A spraying drone needs a vessel for 6 litres of crop spray, hung under its deck. Datum: the deck's centre, on its underside; nose at −y.

- Four hangers, 18 mm wide, stand at y = ±128 and reach down to z = −62, each with an M4 screw at x = ±89, z = −55.
- Free room for the body: x = ±145, between the hangers, z = −23 to −150. Only the filler may reach past the front hangers.
- The deck ends at y = −146. A lamp hangs in front at x = 0.
- The filler ends in a threaded mouthpiece of the vessel's own material, with a 90° cone narrowing from 41 to 36 mm, a 32 mm bore and a rim 22 mm beyond the vessel. It takes a 52 mm cap.
- Bushes for 16 mm holes: the outlet at the bottom centre, the breather in the roof at y = 70.
- Full, it presses with 195 N in a landing.
- It must drain almost dry, resist pesticides and show the level.
- 60 a year.

A closed vessel with a spout, at 60 a year, suits rotational moulding: the mould sees no pressure, and no seam has to be welded round the body. HDPE resists the chemicals, and left white it lets the level show through.

The body is 256 × 254 × 104 mm with a 3 mm wall and holds 6.2 litres to the roof. Corners of 30 mm in plan help the wall form evenly. The floor falls 8 mm from a radius of 110 mm to the central outlet.

The spout leaves the front wall at x = −50, between lamp and hanger. It turns 25° toward the hanger, and the blend at its root clears the hanger's edge by 2 mm. At x = −52 it would clear it by only 0.1 mm, less than a rotational moulding varies. It rises at 42° for 60 mm, so the mouthpiece's lip comes level with the inside of the roof and doesn't limit the filling. Its end is countersunk at 90° for the mouthpiece, which is spin-welded there.

Each hanger screw takes 49 N. Its blind brass insert is moulded into a boss, with the wall closed behind it, so no fixing can leak. The 16 mm holes are drilled afterwards.

The model, in FreeCAD:

```python
"""Tank. The origin is the middle of the floor's rim, 130 mm below the deck's underside; TANK_Z and HANGER_FOOT_Z are heights above the ground."""

import math

import FreeCAD as App
import Part
from FreeCAD import Vector

SIDES = (-1, 1)
CORNERS = [(i, j) for j in SIDES for i in SIDES]
TANK_W, TANK_L, TANK_H, TANK_Z, TANK_CORNER, TANK_EDGE, TANK_WALL = 256, 254, 104, 268, 30, 8, 3
SUMP_R = 110
SUMP_FLAT = 22
SUMP_DEPTH = 8
BUSH_HOLE = 16
BREATHER_Y = 70
FILLER_X, FILLER_H, FILLER_YAW, FILLER_RISE, FILLER_L, FILLER_BLEND = -50, 58, 25, 42, 60, 4  # the blend clears the hanger by 2 mm
FILLER_D = 44
FILLER_HOLE = 36
FILLER_EDGE = 6
HANGER_X = 89
HANGER_FOOT_Z = 343
ANCHOR_FLATS = 9
ANCHOR_NECK = 7
ANCHOR_L = 10
ANCHOR_COLLAR = 1
ANCHOR_BOSS = 15

FILLER = App.Placement(
    Vector(FILLER_X, -TANK_L / 2, FILLER_H),
    App.Rotation(Vector(0, 0, 1), -FILLER_YAW) * App.Rotation(Vector(1, 0, 0), 90 - FILLER_RISE),
)
ANCHORS = [
    App.Placement(
        Vector(i * HANGER_X, j * TANK_L / 2, HANGER_FOOT_Z - TANK_Z),
        App.Rotation(Vector(1, 0, 0), -90 * j),
    )
    for i, j in CORNERS
]


def tank_body(inset=0):
    """The tank's outside, or with the wall as inset the room in it."""
    sump = Part.makeCone(SUMP_FLAT, SUMP_R, SUMP_DEPTH, Vector(0, 0, inset - SUMP_DEPTH))

    filler = Part.makeCylinder(FILLER_D / 2 - inset, FILLER_L + FILLER_D, Vector(0, 0, -FILLER_D - inset))
    rim = [e for e in filler.Edges if e.BoundBox.ZMin > 0]
    filler = filler.makeFillet(FILLER_EDGE - inset, rim)
    filler = filler.transformed(FILLER.toMatrix())
    filler = filler.cut(Part.makeBox(TANK_W, TANK_L, TANK_H, Vector(-TANK_W / 2, 2 * TANK_WALL - TANK_L / 2, 0)))

    body = Part.makeBox(
        TANK_W - 2 * inset,
        TANK_L - 2 * inset,
        TANK_H - 2 * inset,
        Vector(inset - TANK_W / 2, inset - TANK_L / 2, inset),
    )
    body = body.makeFillet(TANK_CORNER - inset, [e for e in body.Edges if e.BoundBox.ZLength > 1])
    body = body.makeFillet(TANK_EDGE - inset, [e for e in body.Edges if e.BoundBox.ZLength < 1])
    body = body.fuse(sump).removeSplitter()
    body = body.fuse(filler).removeSplitter()
    return body.makeFillet(FILLER_BLEND + inset, [e for e in body.Edges if isinstance(e.Curve, Part.Ellipse)])


def anchor_body():
    """The outside of a tank insert, whose hexagon takes the screw's torque and its pull; z = 0 is the outside of the wall."""
    collar = Part.makeCylinder(ANCHOR_FLATS / 2, ANCHOR_COLLAR)
    neck = Part.makeCylinder(ANCHOR_NECK / 2, TANK_WALL, Vector(0, 0, -TANK_WALL))
    radius = ANCHOR_FLATS / 2 / math.cos(math.radians(30))
    points = [
        Vector(radius * math.cos(math.radians(60 * k)), radius * math.sin(math.radians(60 * k)), -TANK_WALL)
        for k in range(6)
    ]
    hexagon = Part.Face(Part.makePolygon(points + points[:1])).extrude(Vector(0, 0, TANK_WALL - ANCHOR_L))
    return collar.fuse([neck, hexagon]).removeSplitter()


def tank_shell():
    """The tank as it leaves the mould: the wall closes over each insert, so no fixing reaches the liquid."""
    outside, room, anchor = tank_body(), tank_body(TANK_WALL), anchor_body()

    boss = Part.makeCylinder(ANCHOR_BOSS / 2, ANCHOR_L + TANK_WALL, Vector(0, 0, -ANCHOR_L - TANK_WALL))
    boss = boss.makeFillet(TANK_WALL + 1, [e for e in boss.Edges if e.BoundBox.ZMax < -ANCHOR_L])
    flare = Part.makeCone(ANCHOR_BOSS / 2 - 0.5, ANCHOR_BOSS / 2 + 2.5, TANK_WALL, Vector(0, 0, 1 - 2 * TANK_WALL))
    boss = boss.fuse(flare).removeSplitter()

    shell = outside.cut(room)
    shell = shell.fuse([boss.transformed(place.toMatrix()) for place in ANCHORS]).removeSplitter()
    return shell.cut([anchor.transformed(place.toMatrix()) for place in ANCHORS])


shell = tank_shell()

countersink_depth = (FILLER_D - FILLER_HOLE) / 2
countersink = Part.makeCone(FILLER_HOLE / 2, FILLER_D / 2, countersink_depth, Vector(0, 0, FILLER_L - countersink_depth))
part = shell.cut(countersink.transformed(FILLER.toMatrix()))
for y, z in ((0, -SUMP_DEPTH), (BREATHER_Y, TANK_H)):
    part = part.cut(Part.makeCylinder(BUSH_HOLE / 2, 4 * TANK_WALL, Vector(0, y, z - 2 * TANK_WALL)))

result = part.removeSplitter()
Part.show(result)
```
